Under the 18 mm MDF top of a router table, each of the fence's two M6 clamping bolts needs something that keeps it from turning, lets it travel 75 mm in a straight line and takes its pull of 1,250 N. The bolt has a 16 mm round head and a neck 6.2 mm square and 4 mm long, and it rises through a board slot 7.4 mm wide; pilot holes for 4.2 mm screws lie on the slot's centreline, 57 mm either side of mid-travel. A router base comes within 13 mm of that centreline on one side, the air is damp and dusty, and 60,000 are needed a year.

If the bolt head bore straight on the MDF, it would have only about 87 mm² beside the slot: 1,250/87 = 14 N/mm², enough to crush the board in time. A steel plate spreads that pull and gives the neck hard edges to bear on.

I stamp it flat from 2.5 mm DC01, with no bends, then tumble and zinc plate it against rust. The slot is 6.6 mm wide: the 6.2 mm neck slides freely, but its diagonal of over 8 mm cannot turn. The slot's ends also stop the fence, so the soft board never does.

The plate is 24 mm wide, which leaves 1 mm to the router base and 8.7 mm of steel on each side of the slot. At 130 mm long it reaches past the slot to two 4.5 mm screw holes. Those screws only hold it up while the knob is loose; when clamped, the bolt pulls it against the board.

The model, in FreeCAD:

```python
"""Slot plate. Takes the head and the square neck of a fence bolt, and spreads its pull over the board"""

import FreeCAD as App
import Part
from FreeCAD import Vector

FENCE_Y = 28
CLAMP_Y = 50
BOLT_SLOT = 6.6
FENCE_TRAVEL = (-37, 38)
PLATE_W = 24
PLATE_T = 2.5
PLATE_R = 4
PLATE_END = 26
PLATE_HOLE = 4.5
PLATE_HOLE_AT = 18
NECK = 6.2  # square neck of a DIN 603 M6 bolt
SLOT_ENDS = [FENCE_Y + CLAMP_Y + t + s * NECK / 4 for s, t in zip((-1, 1), FENCE_TRAVEL)]
SLOT_L = SLOT_ENDS[1] - SLOT_ENDS[0]
PLATE_HOLES = [(0, s * (SLOT_L / 2 + PLATE_HOLE_AT)) for s in (-1, 1)]

plate_l = SLOT_L + 2 * PLATE_END
plate = Part.makeBox(PLATE_W, plate_l, PLATE_T, Vector(-PLATE_W / 2, -plate_l / 2, 0))
upright = [e for e in plate.Edges if abs(e.Vertexes[0].Z - e.Vertexes[1].Z) > PLATE_T / 2]
plate = plate.makeFillet(PLATE_R, upright)

r = BOLT_SLOT / 2
y = SLOT_L / 2
outline = Part.Wire([
    Part.LineSegment(Vector(r, -y, 0), Vector(r, y, 0)).toShape(),
    Part.Arc(Vector(r, y, 0), Vector(0, y + r, 0), Vector(-r, y, 0)).toShape(),
    Part.LineSegment(Vector(-r, y, 0), Vector(-r, -y, 0)).toShape(),
    Part.Arc(Vector(-r, -y, 0), Vector(0, -y - r, 0), Vector(r, -y, 0)).toShape(),
])
slot = Part.Face(outline).extrude(Vector(0, 0, PLATE_T))
holes = [Part.makeCylinder(PLATE_HOLE / 2, PLATE_T, Vector(hx, hy, 0)) for hx, hy in PLATE_HOLES]

result = plate.cut(slot)
for hole in holes:
    result = result.cut(hole)
Part.show(result)
```
